A 42 kg battery stands in the hull of our farm carrier and must stay down when the machine drops off a kerb or trailer ramp. Take 5 g upward, 2.06 kN in all, on two of these parts. One lies 15 mm ahead of the battery's middle and the other 147 mm behind it, so the front one takes 147/162 of the load: 1.87 kN.

Each one lies across the battery, which is 260 mm wide, on foam 248 mm wide. It is screwed to two seats with M8 threads, 291 mm apart, whose tops are level with each other and 7 mm above the battery. The same part keeps the hull ribs that carry these seats at their distance. Above the seats, the ribs leave 316 mm between them.

An electronics tray lies 31 mm above the seats. The nearest battery terminal starts 45 mm from the part's centre line. Inside the hull it is damp but sheltered. Make 200 a year.

Held at its ends and pushed up in the middle, this is a simple beam. With the front bar's 1.87 kN spread over the 248 mm of foam, the moment at mid-span is 935 N x 83.5 mm = 78 N m.

A flat bar 40 mm wide and 8 mm thick has a modulus of 427 mm³, so it sees 183 MPa; S235 yields at 235. At 6 mm it would be 325 MPa, and the bar would stay bent. The 8 mm also resists buckling when the ribs push inward, and leaves 23 mm below the tray for the screw heads.

Length is 311 mm, which gives 2.5 mm to the rib at each end. Two 9 mm holes at 291 mm take the M8 screws with a little play for welded seats. The 40 mm width stays 25 mm from the terminal.

It is laser-cut from plate, with corners rounded to 4 mm to spare hands and cables, then zinc plated.

CAD program (CadQuery, mm):

```python
"""Tie bar. It holds the battery down, and the tops of two ribs apart."""

import cadquery as cq

SIDES = (1, -1)  # left, right
HULL_X = 188
HULL_T = 5
POST = 25
RIB_W = 50
TIE_L = 311
TIE_W = 40
TIE_T = 8
TIE_X = HULL_X - HULL_T - RIB_W + POST / 2

result = (
    cq.Workplane("XY")
    .box(TIE_L, TIE_W, TIE_T, centered=(True, True, False))
    .edges("|Z")
    .fillet(4)
    .pushPoints([(s * TIE_X, 0) for s in SIDES])
    .circle(4.5)
    .cutThruAll()
)
```
